- Carries one brushless motor on top of a drone's arm.
- Datum: the motor's axis; X outward along the arm.
- Motors of different makes: M3 holes on circles from 16 to 25 mm, in crosses at any multiple of 45 degrees, with a shaft end up to 8 mm across.
- It rests on two clamps across the arm, each 31 mm wide and 4.5 mm thick, centred at X ±26. M2.5 screws pass through them at (±26, ±13) and squeeze the plate down.
- The arm's tube lies 6 mm below the plate.
- Thrust is 12 N; it must stand 22 N upward.
- Mass at the arm's tip matters most. Outdoor use.
- Make 2,000 a year.

A flat plate on two clamps is a short beam with the motor in the middle, so I take 1.5 mm carbon-epoxy sheet and rout it.

Eight radial slots, 3.1 mm wide, cover every hole circle from 16 to 25 mm, and a 9 mm centre hole clears the shaft. The plate is 32 mm wide over the clamps and swells to a 41 mm disc under the motor, which leaves 6.4 mm of sheet outside the slots. The 8 mm blends avoid sharp inner corners.

The weakest section runs across the middle, where hole and slots leave 16.8 mm of width. At 22 N on a 52 mm span the moment is 22 x 52 / 4 = 286 N mm, and the stress 286 / 6.3 = 45 MPa. The sheet bears 600 MPa in bending.

The ends are bowed, and the outer one runs on to X 39 with a curved slot in it.

The model, in FreeCAD:

```python
"""Motor plate."""

import math
import FreeCAD as App
import Part
from FreeCAD import Vector

M25_CLEAR = 2.7
SHEET = 1.5
CLAMP_AT = 26
CLAMP_SCREW_Y = 13
MOTOR_PLATE_W, MOTOR_DISC, MOTOR_BLEND, BOX_ROUND = 32, 41, 8, 2
BOX_END, BOX_BULGE, MOTOR_PLATE_TIP = 32.5, 3.5, 39
MOTOR_HOLE, MOTOR_SLOTS, MOTOR_SLOT_W, MOTOR_SPACING = 9, 8, 3.1, (16, 25)  # M3 motor bases of 16, 19 and 25 mm
TIP_SLOT_AT, TIP_SLOT_W, TIP_SLOT_SWEEP = 33, 4.5, 22
SIDES = (-1, 1)


def four(x, y):
    """A point and its mirror images about both axes."""
    return [(i * x, j * y) for i in SIDES for j in SIDES]


def arc(a, b, c):
    """An arc through three points."""
    return Part.Arc(a, b, c).toShape()


def sheet(edges):
    """A closed outline, extruded to the sheet's thickness."""
    return Part.Face(Part.Wire(edges)).extrude(Vector(0, 0, SHEET))


def upright(shape):
    """The edges that run through the sheet's thickness."""
    return [e for e in shape.Edges if e.BoundBox.ZLength > SHEET / 2]


BOX_SCREWS = four(CLAMP_AT, CLAMP_SCREW_Y)


def box_plate(width, tip):
    """A motor box plate: straight sides and bowed ends, with the four clamp holes."""
    y = width / 2
    a, b = Vector(BOX_BULGE - BOX_END, y), Vector(BOX_BULGE - BOX_END, -y)
    c, d = Vector(tip - BOX_BULGE, -y), Vector(tip - BOX_BULGE, y)
    plate = sheet([
        arc(a, Vector(-BOX_END, 0), b),
        Part.makeLine(b, c),
        arc(c, Vector(tip, 0), d),
        Part.makeLine(d, a),
    ])
    plate = plate.makeFillet(BOX_ROUND, upright(plate))
    return plate.cut([Part.makeCylinder(M25_CLEAR / 2, SHEET, Vector(*p, 0)) for p in BOX_SCREWS])


def motor_slot(start, end, width):
    """A slot along x, between the centres of its round ends."""
    r = width / 2
    a, b = Vector(start, -r), Vector(end, -r)
    c, d = Vector(end, r), Vector(start, r)
    return sheet([
        Part.makeLine(a, b),
        arc(b, Vector(end + r, 0), c),
        Part.makeLine(c, d),
        arc(d, Vector(start - r, 0), a),
    ])


def tip_slot(radius, width, sweep):
    """A slot bowed about the origin, with round ends."""
    r = width / 2
    half = math.radians(sweep / 2)
    cos, sin = math.cos(half), math.sin(half)
    inner, outer = radius - r, radius + r
    a, b = Vector(outer * cos, -outer * sin), Vector(outer * cos, outer * sin)
    c, d = Vector(inner * cos, inner * sin), Vector(inner * cos, -inner * sin)
    end_x, end_y = radius * cos - r * sin, radius * sin + r * cos
    return sheet([
        arc(a, Vector(outer, 0), b),
        arc(b, Vector(end_x, end_y), c),
        arc(c, Vector(inner, 0), d),
        arc(d, Vector(end_x, -end_y), a),
    ])


outline = box_plate(MOTOR_PLATE_W, MOTOR_PLATE_TIP)
small, large = MOTOR_SPACING
waist = math.sqrt(MOTOR_DISC ** 2 - MOTOR_PLATE_W ** 2) / 2

plate = outline.fuse(Part.makeCylinder(MOTOR_DISC / 2, SHEET)).removeSplitter()
corners = [e for e in upright(plate) if abs(abs(e.CenterOfMass.x) - waist) < 0.01]
plate = plate.makeFillet(MOTOR_BLEND, corners)

slot = motor_slot(small / 2, large / 2, MOTOR_SLOT_W)
cutters = [Part.makeCylinder(MOTOR_HOLE / 2, SHEET)]
cutters += [slot.rotated(Vector(0, 0, 0), Vector(0, 0, 1), i * 360 / MOTOR_SLOTS) for i in range(MOTOR_SLOTS)]
cutters.append(tip_slot(TIP_SLOT_AT, TIP_SLOT_W, TIP_SLOT_SWEEP))

result = plate.cut(cutters)
Part.show(result)
```
